Behind the plate magazines of a laboratory stacker, an upright panel carries a small cam drive and the rear cover. Sizes are from the machine's centreline and the bench.

1. It stands against an arched bridge with M3 threads at x ±75.25, height 140.5, and x ±25, height 167.
2. A shuttle passes through, 139 mm wide, below height 158. The housing's rim is at height 130.
3. Two 5 mm shafts pass at x ±74.3, height 166.
4. Lock lips of 2 mm sheet slide through at height 178, from x ±72.5 outward.
5. A motor bracket is held from behind by M3 screws at x ±35.5, heights 277.2 and 303.2; a sensor bracket at x 38.5 and 46, height 174.
6. The cover is 171 mm wide, up to height 349. M3 screws reach it from the front at x ±77.7, heights 248 and 338.5.
7. Someone may push the cover's top edge with 50 N.
8. 400 a year.

Everything here lies in one plane, so this is a flat 3 mm sheet of 5052, laser-cut, tapped and anodised. Three millimetres gives an M3 thread six turns, enough for the two brackets without nuts.

The shuttle's way leaves only two legs 14 mm wide. If these alone held the plate, a 50 N push at the top would put 10.4 N m on them at the screws, over 300 MPa, and they would bend for good. The two screws into the bridge's span take that moment instead. Above them the weakest section is 142 mm wide, between the lock slots: 8.6 N m over 142 x 3²/6 mm³ is 40 MPa.

The lock slots run out through the edges, so the lips can go in from the side. The shafts have 6 mm holes and don't touch. At the sides and top, the outline stays 0.5 mm inside the cover's.

CAD program (OpenSCAD, mm):

```openscad
// Rear plate.

$fn = 96;
eps = 0.01;

RIM_Z = 130;
SHAFT_D = 5;
HAT_SCREW = 35.5;
BRIDGE_W = 79.5;
BRIDGE_TOP = 172;
ARCH_W = 71;
ARCH_Z = 162;
ARCH_R = 12;
LEG_X = (BRIDGE_W + ARCH_W) / 2;
DOCK_X = 92;
LOCK_LIP_X = 72.5;
LOCK_LIP_Z = 178;
CAM_X = 74.3;
CAM_Z = 166;
CAM_MOTOR_Z = 290.2;
SENSE_FOOT = 34.5;
COVER_W = 85.5;
COVER_Z = RIM_Z + 0.3;
REAR_Y = 261;
REAR_T = 3;
REAR_TOP = 349;

SCREW_D = 3;
CLEARANCE = 3.4;
BOTH = [-1, 1];

LEG_FACE_Z = 140.5;
SPAN_X = 25;
SPAN_Z = (ARCH_Z + BRIDGE_TOP) / 2;  // the rear plate's upper screws hold it to the span of its bridge, above its narrow legs

// Screw positions (x, z)
REAR_PLATE_SCREWS = [for (s = BOTH, p = [[LEG_X, LEG_FACE_Z], [SPAN_X, SPAN_Z]]) [s * p[0], p[1]]];
CAM_HAT_FEET = [for (i = BOTH, j = BOTH) [i * HAT_SCREW, CAM_MOTOR_Z + j * 13]];
SENSE_SCREWS = [for (u = [4, 11.5]) [SENSE_FOOT + u, 174]];
REAR_COVER = [for (s = BOTH, z = [248, 338.5]) [s * 77.7, z]];


module holes(d, points) {
    for (p = points)
        translate(p) circle(d = d);
}

// A panel from low to top, with its two upper corners rounded.
module panel(width, low, top, corner) {
    hull() {
        translate([-width, low]) square([2 * width, 1]);
        for (s = BOTH)
            translate([s * (width - corner), top - corner]) circle(corner);
    }
}

// A plate that stands over the way of the shuttle and its plates.
module arch(width, top, corner, low) {
    difference() {
        panel(width, low, top, corner);
        panel(ARCH_W, low - 1, ARCH_Z, ARCH_R);
    }
}

module rounded(size, radius) {
    offset(r = radius)
        square([size[0] - 2 * radius, size[1] - 2 * radius], center = true);
}


translate([0, REAR_Y + REAR_T, 0])
rotate([90, 0, 0])
difference() {
    linear_extrude(REAR_T)
        arch(COVER_W - 0.5, REAR_TOP - 0.5, 2, COVER_Z);

    translate([0, 0, -eps])
    linear_extrude(REAR_T + 2 * eps) {
        holes(SHAFT_D + 1, [for (s = BOTH) [s * CAM_X, CAM_Z]]);
        // way for the lock bar
        for (s = BOTH)
            translate([s * (LOCK_LIP_X - 1.5 + DOCK_X) / 2, LOCK_LIP_Z])
                rounded([DOCK_X - LOCK_LIP_X + 1.5, 4], 1);
        holes(CLEARANCE, REAR_PLATE_SCREWS);
        holes(CLEARANCE, REAR_COVER);
        holes(SCREW_D, CAM_HAT_FEET);
        holes(SCREW_D, SENSE_SCREWS);
    }
}
```
